Please design the magnetic core for the rotor of a two-pole induction motor that drives a cabinet fan. The rotor runs around the stator at about 2,500 rpm, in a field that turns at 3,000.

All sizes in mm, z from the core's front face:
- Stator inside it: 76 across, z 0 to 30, 16 slots. The air gap is to be 0.35.
- Rotor cup outside it: bore 105.2, with a ledge of 104 inside diameter at z 0. The core enters front first, through a 105.4 mouth, and must hold without slipping at 0.3 Nm.
- Cage: aluminium A380, cast through the core. It needs at least 600 mm² of bars in all. Its end rings cover radius 38.8 to 49 on both faces.

Each pole brings an estimated 0.7 mWb, half of which returns each way round behind the bars. Quantity: 20,000 a year.

The field slips past the core, so solid iron would carry eddy currents. Sixty stamped and interlocked laminations of 0.5 mm M400-50A make up the 30 mm length.

- **Bars:** 26 round holes of 5.5 mm give 26 x 23.76 = 618 mm². Against 16 stator slots, at most two opposite bars line up with slots at once.
- **Position:** on a radius of 42 mm, the holes leave 4.6 mm teeth and a 0.9 mm bridge to the air gap. The bridge is thicker than one sheet, so it can be stamped, and it keeps the molten aluminium in.
- **Yoke:** 7.9 mm of iron remains outside the bars. It carries 0.35 mWb / (7.9 x 30 mm²) = 1.5 T.
- **Fits:** the outside, 105.28 mm, is 0.08 mm over the cup's bore. A 1.5 mm long taper at the front leads it in. The inside is 76.7 mm.

Both round faces are stamped with stock and ground after casting. The air gap face comes last, with the core in the cup, so that the small gap stays even.

The model, in build123d:

```python
"""Rotor core."""

from build123d import *

STACK = 30
STATOR_D = 76
AIR_GAP = 0.35
ROTOR_D = 105.2
BARS = 26
BAR_D = 5.5
BAR_R = 42
PRESS = 0.04
CORE_SEAT = [(ROTOR_D / 2 + PRESS - 0.25, 0), (ROTOR_D / 2 + PRESS, 1.5), (ROTOR_D / 2 + PRESS, STACK)]  # with a lead-in
stock = 0

bore = STATOR_D / 2 + AIR_GAP - stock
seat = [(CORE_SEAT[-1][0] + stock, z) for z in (0, STACK)] if stock else CORE_SEAT
with BuildPart() as core:
    with BuildSketch(Plane.XZ):
        Polygon((bore, 0), *seat, (bore, STACK), align=None)
    revolve(axis=Axis.Z)
    with PolarLocations(BAR_R, BARS):
        Hole(BAR_D / 2)

result = core.part
```
